Wanted: the rear cover of an indoor cleaning robot. It hides a steel wall, lets the vacuum blower's air out and frames the docking panel.

Positions are from the wall's rear face, the centreline and the floor.

- Wall: M4 threads at ±138 mm, 205 and 450 mm high.
- Neighbouring covers: side shells start at ±198.6 mm; a skirt ends at 116 mm; a top rim starts at 502 mm above the wall and rises 3° rearward.
- The outer face continues the side shells: 508.5 mm bow radius and 54.5 mm behind the wall at 130 mm height, leaning in 1.3° upward. Below that height it flares out, to 58 mm behind the wall at 117 mm.
- Docking panel: 268 × 44 mm, corners 8 mm, centred 157 mm high, its flat face 45 mm behind the wall.
- Inside, beams reach 35 mm back at 380 and 480 mm height, out to ±78 mm; from there they taper to 18 mm back at ±150 mm and run on to the sides.
- Air leaves around 350 mm height; fingers must stay out.
- Removable from behind for service; 2,000 a year.

The cover is a large, gently bowed panel with many openings, so I mould it in ABS, 3 mm thick, and paint it. Everything in it faces the rear: screw wells, vents and the panel's window. The core can therefore draw straight toward the front, without slides.

The outer face stands well behind the wall, and long screws through that gap would bend the panel. Four wells run inward instead, 25 to 31 mm deep, and their 3 mm floors rest on the wall. Short M4 screws hold them, and the wells widen outward by 1.5° a side for release.

The air leaves by 27 slots of 70 × 5 mm in three columns, about 93 cm² in all. At 5 mm they are too narrow for a finger.

The window is 270 × 46 mm, which leaves 1 mm round the docking panel as seen from behind. The panel is flat and the cover bowed, so in the middle the panel's face stops about 6 mm short of the cover's inner face, and the gap is open to that depth. The model still lacks what must close it: a rib 1.5 mm thick along the window's upper and lower edges, running in from the cover to 41 mm behind the wall, so 10 mm deep in the middle. That is 4 mm past the panel's face, which leaves only the 1 mm open, and the core still draws straight. The sides end at ±198 mm, 0.6 mm from the side shells.

The model, in FreeCAD:

```python
"""Rear shell. x runs rearward from the robot's middle, so the wall's rear face lies at x = 224; z is the height over the floor."""

import math
import FreeCAD as App
import Part
from FreeCAD import Vector

LENGTH, WIDTH, HEIGHT = 580, 500, 600
CORNER_R, BOW_R = 72, 520
WALL = 3
SEAM = 0.6
SKIRT_Z1 = 116
SILVER_Z0, LEAN = SKIRT_Z1 + 1, 1.3
SILVER_FOOT_Z, SILVER_IN = 130, 11.5
TRIM_ROWS = [(SILVER_Z0, 8), (123, 10.5), (SILVER_FOOT_Z, SILVER_IN), (139, 12), (147, 21.5)]
REAR_HALF = 198
TOP_Z, TOP_TILT = 490, 3
REAR_X = 224
M4_CLEAR = 4.5
REAR_WELLS = [(y, z) for y in (-138, 138) for z in (205, 450)]
DOCK_Z = 157
DOCK_W = 268
DOCK_H = 44
VENT_Z, VENT_PITCH, VENT_ROWS, VENT_L, VENT_W = 350, 12, 9, 70, 5


def tan(degrees):
    return math.tan(math.radians(degrees))


def arc(a, b, c):
    return Part.Arc(a, b, c).toShape()


def line(a, b):
    return Part.LineSegment(a, b).toShape()


def plan(z, nose, tail, half, r, bow):
    """A level outline with bowed ends and round corners."""
    swing = math.degrees(math.asin((half - r) / (bow - r)))
    reach = bow - (bow - r) * math.cos(math.radians(swing))

    def corner(centre_x, side, angle):
        return Vector(centre_x - r * math.cos(math.radians(angle)), side * (half - r + r * math.sin(math.radians(angle))), z)

    def end(x, centre_x, angles, side):
        first, last = ([corner(centre_x, s, a) for a in angles] for s in (side, -side))
        return [arc(*first[::-1]), arc(first[0], Vector(x, 0, z), last[0]), arc(*last)], first[2], last[2]

    front, a, b = end(nose, nose + reach, (swing, 55, 90), -1)
    rear, c, d = end(tail, tail - reach, (180 - swing, 125, 90), 1)
    return Part.Wire([*front, line(b, c), *rear, line(d, a)])


def ring(rows, wall=0.0, past=0.0):
    """A solid on the skirt's plan through rows of (z, inset), less a wall; it runs straight on past both ends."""
    lean = [abs(b[1] - a[1]) / (b[0] - a[0]) for a, b in zip(rows, rows[1:])]
    rows = [(z, d + wall * math.hypot(1, (p + q) / 2)) for (z, d), p, q in zip(rows, lean[:1] + lean, lean + lean[-1:])]
    if past:
        rows = [(rows[0][0] - past, rows[0][1]), *rows, (rows[-1][0] + past, rows[-1][1])]
    return Part.makeLoft([plan(z, d - LENGTH / 2, LENGTH / 2 - d, WIDTH / 2 - d, CORNER_R - d, BOW_R - d) for z, d in rows], True, True)


def silver_inset(z):
    return SILVER_IN + (z - SILVER_FOOT_Z) * tan(LEAN)


def silver_body(wall=0.0, past=0.0):
    return ring([*TRIM_ROWS[:3], (HEIGHT - 40, silver_inset(HEIGHT - 40))], wall, past)


def rear_well(y, z, wall=0.0):
    r = 11 / 2 + wall
    return Part.makeCone(r, r + 50 * tan(1.5), 50, Vector(REAR_X + WALL - wall * 1.2, y, z), Vector(1, 0, 0))


def vent(y, z):
    """A cutter for one round-ended slot, centred on (y, z)."""
    x = REAR_X + 26
    h, r = VENT_L / 2, VENT_W / 2
    a, b = Vector(x, y - h + r, z - r), Vector(x, y + h - r, z - r)
    c, d = Vector(x, y + h - r, z + r), Vector(x, y - h + r, z + r)
    outline = Part.Wire([line(a, b), arc(b, Vector(x, y + h, z), c), line(c, d), arc(d, Vector(x, y - h, z), a)])
    return Part.Face(outline).extrude(Vector(50, 0, 0))


shell = silver_body().cut(silver_body(WALL, 5))
corners = [(200, 0), (LENGTH, 0), *[(x, TOP_Z - SEAM / 2 + x * tan(TOP_TILT)) for x in (LENGTH, 200)]]
outline = Part.makePolygon([Vector(x, -REAR_HALF, z) for x, z in corners + corners[:1]])
shell = shell.common(Part.Face(outline).extrude(Vector(0, 2 * REAR_HALF, 0)))

inside = silver_body(1)
shell = shell.multiFuse([rear_well(y, z, 2.5).common(inside) for y, z in REAR_WELLS]).removeSplitter()

cutters = []
for y, z in REAR_WELLS:
    cutters.append(rear_well(y, z))
    cutters.append(Part.makeCylinder(M4_CLEAR / 2, 6, Vector(REAR_X - 1, y, z), Vector(1, 0, 0)))
for column in (-1, 0, 1):
    for row in range(VENT_ROWS):
        cutters.append(vent(column * (VENT_L + 10), VENT_Z + (row - (VENT_ROWS - 1) / 2) * VENT_PITCH))
dock = Part.makeBox(50, DOCK_W + 2, DOCK_H + 2, Vector(REAR_X + 26, -DOCK_W / 2 - 1, DOCK_Z - DOCK_H / 2 - 1))
cutters.append(dock.makeFillet(9, [e for e in dock.Edges if e.BoundBox.XLength > 49]))
for cutter in cutters:
    shell = shell.cut(cutter)

result = shell
Part.show(result)
```
